A circular saw's swinging blade guard needs a lever, so that a thumb can open it before a cut. The guard offers one tapped hole for an M4 screw. Datum: the screw's axis and the guard's seat, a boss 10 mm across.

A peg on the guard, 10.5 mm from the screw toward the thumb, rises 4 mm above the seat and tapers from 4.5 to 4.2 mm across. On the side that the lever is pushed toward, a rib 4.5 mm high stands 8.5 mm from the screw, measured at the height of the lever's plate. The fixed guard's face, 0.5 mm above the seat, carries beads 0.6 mm higher, and the lever sweeps over them. At full opening the lever's edge strikes the fixed guard about 24 mm out.

Allow 30 N from the thumb, 50 mm from the screw. Sawdust, bare hands or gloves. 100,000 a year.

The thumb's push tries to turn the lever about its single screw, so the peg has to hold it: 30 N x 50 mm / 10.5 mm = 143 N. I mould the lever in PA6-GF30, with a slot underneath for the peg. The slot is 4.6 mm wide, which leaves about 0.1 mm each side, or 0.6 degrees of play. It is 5.4 mm long, so the distance to the screw needn't be exact. Over 2 mm of engagement the peg presses with about 17 MPa.

A 2 mm boss lifts the 4 mm plate off the seat, so it passes over the beads. The screw's head sits in a recess on that boss. The plate's straight edge lies along the rib, 0.3 mm clear of it, so the rib backs it up only if the peg gives way.

The thumb piece reaches 56 mm from the screw and stands 14.5 mm high. Its thick root is cored from below to walls of about 2 mm, so it sinks less; the thin tip is solid.

CAD program (FreeCAD, mm):

```python
"""Lift lever.

The origin is on the saw spindle's axis, at the blade's seat. The screw's axis is at LEVER_AT
and the guard's seat at LEVER_SEAT_Z; Z points away from the guard, and the thumb is toward -X.
"""

import math

import FreeCAD as App
import Part
from FreeCAD import Vector

LEVER_AT, LEVER_SEAT_Z, LEVER_Z = (-53, 14.5), 11.5, 13.5
PEG_AT, PEG_Z, PEG_SLOT = (LEVER_AT[0] - 10.5, LEVER_AT[1]), LEVER_Z + 2, (5.4, 4.6)  # a peg of the guard stands in a slot under the lever, and keeps it from turning

UP = Vector(0, 0, 1)


def slab(corners, z0, z1, lean):
    """Extrudes a clockwise polygon from z0 to z1, with a draft of lean; a third number rounds that corner."""
    inset = abs(z1 - z0) * math.tan(math.radians(lean))
    rise = Vector(0, 0, z1 - z0)
    points = [Vector(c[0], c[1], z0) for c in corners]
    inward = [(q - p).normalize().cross(UP) for p, q in zip(points, points[1:] + points[:1])]

    # the sloping lines where each corner starts and ends
    starts, ends, cones = [], [], []
    for i, corner in enumerate(corners):
        before, after = inward[i - 1], inward[i]
        mitre = (before + after) * (1 / (1 + before.dot(after)))
        if len(corner) == 3:
            r = corner[2]
            centre = points[i] + mitre * r
            start, end = [(centre - n * r, centre - n * (r - inset) + rise) for n in (before, after)]
            turn = math.degrees(before.getAngle(after))
            cones.append(Part.LineSegment(*start).toShape().revolve(centre, -UP, turn))
        else:
            start = end = (points[i], points[i] + mitre * inset + rise)
            cones.append(None)
        starts.append(start)
        ends.append(end)

    sides = []
    for cone, (a, b), (c, d) in zip(cones, ends, starts[1:] + starts[:1]):
        if cone:
            sides.append(cone)
        sides.append(Part.Face(Part.makePolygon([a, c, d, b, a])))
    caps = []
    for z in (z0, z1):
        rim = [e for side in sides for e in side.Edges if abs(e.CenterOfMass.z - z) < 1e-6]
        caps.append(Part.Face(Part.Wire(rim)))
    solid = Part.makeSolid(Part.makeShell(sides + caps))
    # a shell of the solid's own faces has them all facing outward
    return Part.makeSolid(Part.makeShell(solid.Faces))


def round_top(solid, radius):
    """Fillets all edges of the top face."""
    top = max(solid.Faces, key=lambda f: f.CenterOfMass.z)
    rounded = solid.makeFillet(radius, top.Edges)
    return Part.makeSolid(rounded.Shells[0])  # makeSolid turns the shell outward


def slot(at, size, z0, z1, lean):
    """Makes a slot along X from z0 to z1, with a draft of lean."""
    x, y = at
    length, width = size
    half = (length - width) / 2
    r0 = width / 2
    r1 = r0 - (z1 - z0) * math.tan(math.radians(lean))
    section = Part.makePolygon([
        Vector(x - half, y - r0, z0),
        Vector(x - half, y + r0, z0),
        Vector(x - half, y + r1, z1),
        Vector(x - half, y - r1, z1),
        Vector(x - half, y - r0, z0),
    ])
    middle = Part.Face(section).extrude(Vector(2 * half, 0, 0))
    rounds = []
    for dx, angle in ((-half, 90), (half, -90)):
        centre = Vector(x + dx, y, z0)
        rounds.append(Part.makeCone(r0, r1, z1 - z0, centre, UP, 180).rotated(centre, UP, angle))
    return middle.multiFuse(rounds).removeSplitter()


LEVER_BASE = [(-45.3, 22.7, 7.4), (-45.3, 7, 7.4), (-57, 6.5, 10), (-77, 12), (-75, 22.7)]
LEVER_PADDLE = [(-74.5, 22.7), (-75.5, 13, 0.8), (-109, 22.8, 1), (-108.5, 26.8, 1)]
LEVER_POCKET = [(-77.5, 20.8, 0.5), (-78, 16, 0.5), (-95, 21, 0.5), (-95, 22.9, 0.5)]
LEVER_RECESS = [(-48.2, 19.3, 4.4), (-48.2, 9.7, 4.4), (-59, 9.7, 0.8), (-57.7, 19.3, 0.8)]


def make_lift_lever():
    base = round_top(slab(LEVER_BASE, LEVER_Z, LEVER_Z + 4, 2), 0.6)
    paddle = round_top(slab(LEVER_PADDLE, LEVER_Z, 28, 1.5), 0.6)
    seat_at, seat_height = Vector(*LEVER_AT, LEVER_SEAT_Z), LEVER_Z - LEVER_SEAT_Z
    seat = Part.makeCone(6.5 - seat_height * math.tan(math.radians(2)), 6.5, seat_height, seat_at)
    hole = Part.makeCylinder(2.2, seat_height, seat_at)
    peg_slot = slot(PEG_AT, PEG_SLOT, LEVER_Z, PEG_Z + 0.3, 2)
    return (
        base.fuse(paddle)
        .removeSplitter()
        .fuse(seat)
        .removeSplitter()
        .cut(slab(LEVER_POCKET, LEVER_Z, 26, 1))
        .cut(slab(LEVER_RECESS, LEVER_Z + 4, LEVER_Z, 2))
        .cut(hole)
        .cut(peg_slot)
        .removeSplitter()
    )


result = make_lift_lever()
Part.show(result)
```
